Under the lowest circuit board of a quadcopter, four steel press nuts stand 1.5 mm proud of the hub, on a 30.5 mm square about the centre. They are 5.6 mm across, and their screws touch the metal arms. A barrier is needed between them and the board, whose solder side is 6 mm higher.

It lies on the nuts and is held down by four nylon hexagon posts, 5.5 mm across flats. M3 screws stand 4.5 mm out of the nuts and must still enter the posts by at least 3.5. There is no load beyond hand-tight posts and vibration. The builder should be able to see the hub through it. Annual quantity: 5,000.

Thickness is the one size that the screws limit: 4.5 mm stands out of the nuts and 3.5 must reach the posts, so the sheet may take 1 mm at most. I use 0.8, which leaves 3.7 mm of thread and is stiff enough to span from nut to nut without sagging.

Clear PET insulates, lets the builder see the hub, and cuts cleanly. The outline is a near-square 35.5 mm wide, with a lobe of 3.4 mm radius round each 3.2 mm hole. A lobe is 6.8 mm across, so it covers both the nut and the corners of the post.

At 5,000 a year one steel-rule die pays: a single stroke cuts the outline, and four tube punches make the holes. The inner corners where the lobes meet the sides are rounded to 1 mm, so the rule can be bent to them and the sheet has no notch to tear from.

The model, in build123d:

```python
"""Insulating plate."""

from build123d import *

STACK = 30.5  # flight controller pattern 30.5 x 30.5, M3; the inner arm screws stand on it
M3_CLEAR = 3.2
INSULATOR_T = 0.8
INSULATOR_W = 35.5
INSULATOR_LOBE_R = 3.4
INSULATOR_BLEND = 1

with BuildPart() as plate:
    with BuildSketch() as plan:
        Rectangle(INSULATOR_W, STACK)
        Rectangle(STACK, INSULATOR_W)
        with GridLocations(STACK, STACK, 2, 2):
            Circle(INSULATOR_LOBE_R)
        fillet([v for edge in plan.edges().filter_by(GeomType.LINE) for v in edge.vertices()], INSULATOR_BLEND)
    extrude(amount=INSULATOR_T)
    with GridLocations(STACK, STACK, 2, 2):
        Hole(M3_CLEAR / 2)

result = plate.part
```
